A drive wheel's swinging arm turns on a fixed 20 mm pin. Please design the hub that joins the arm to the pin's bearings.

The arm is an 8 mm steel plate, and the hub will be welded into a hole cut to suit it. The bearings are two flanged composite bushes, 23 mm outside, each 20 mm long behind a flange of 30 x 1.5 mm. They are pressed in from both ends. The pin leaves 48 mm between its two thrust faces, and the assembly needs 0.3 mm of end play.

The arm swings 5 degrees each way. The hardest load comes if a hump lifts the laden cart on its drive wheels; it then tries to tilt the hub on the pin with up to 70 N m. Dry indoor use; 300 pieces a year.

The length follows from the thrust faces: 48 mm, less two flanges of 1.5 mm and 0.3 mm of play, leaves 44.7 mm. Using all of it sets the bushes as far apart as they will go. Behind a chamfer of 1.5 mm the bore backs 18.5 mm of each bush, and the middles of these lengths lie 23.2 mm apart. The tilting load is then 70 N m / 23.2 mm = 3,000 N a bush, or 8 MPa over its 20 x 18.5 mm.

The hub is turned from S355, which welds well to the arm. At 32 mm outside it backs the 30 mm flange right out to its edge and leaves a 4.5 mm wall round the 23 mm bore.

Weld heat would distort a finished bore. It is therefore bored under size, and reamed to 23 mm once the hub is in the arm. Chamfers of 1.5 mm x 45 degrees at both mouths, 26 mm across on the finished bore, lead the bushes in and make room for their flanges. A composite bush's flange is bent out of its barrel, with a fillet of about 1 mm in the corner. On a 0.5 mm chamfer that fillet would meet the edge of the bore with the flange still 0.5 mm off the hub. Even if it were forced on until it rested on the chamfer's outer edge, 0.13 mm would be left. So the two flanges would take nearly all of the 0.3 mm end play, or more than all of it, and the arm might bind. The 1.5 mm chamfer reaches past the fillet both ways, so the flanges lie flat on the hub; a ring 2 mm wide still backs each flange.

The part in FreeCAD (millimetres):

```python
"""Pivot boss."""

import FreeCAD as App
import Part
from FreeCAD import Vector

LEAD_IN = 0.5
BUSH_MOUTH = 1.5  # chamfer that clears the fillet under a bush's flange
PIVOT_L = 60
PIVOT_SUNK = 12
PIVOT_PLAY = 0.3
BUSH, BOSS_D = (23, 21.5, 30, 1.5), 32  # outside, length, flange, its thickness
BOSS_L = PIVOT_L - PIVOT_SUNK - PIVOT_PLAY - 2 * BUSH[3]
PIVOT_BOSS = ([(BOSS_D, 0, LEAD_IN), (BOSS_D, BOSS_L, LEAD_IN)], [(BUSH[0], 0, BUSH_MOUTH), (BUSH[0], BOSS_L, BUSH_MOUTH)])


def broken(profile):
    """A turned profile of (diameter, place, chamfer), as plain corners in the XZ plane."""
    corners, out = [Vector(d / 2, 0, z) for d, z, _ in profile], []
    for k, (point, given) in enumerate(zip(corners, profile)):
        for step in (-1, 1):
            way = corners[(k + step) % len(corners)] - point
            out.append(point + way * (given[2] / way.Length))
    return out


def turned(profile):
    """Half section about z, to be revolved."""
    points = broken(profile)
    return Part.Face(Part.makePolygon(points + points[:1]))


def revolved(outside, inside):
    """A turned piece from its outer and inner profile, both listed with z rising."""
    return turned(outside + inside[::-1]).revolve(Vector(0, 0, 0), Vector(0, 0, 1), 360)


result = revolved(*PIVOT_BOSS)
Part.show(result)
```
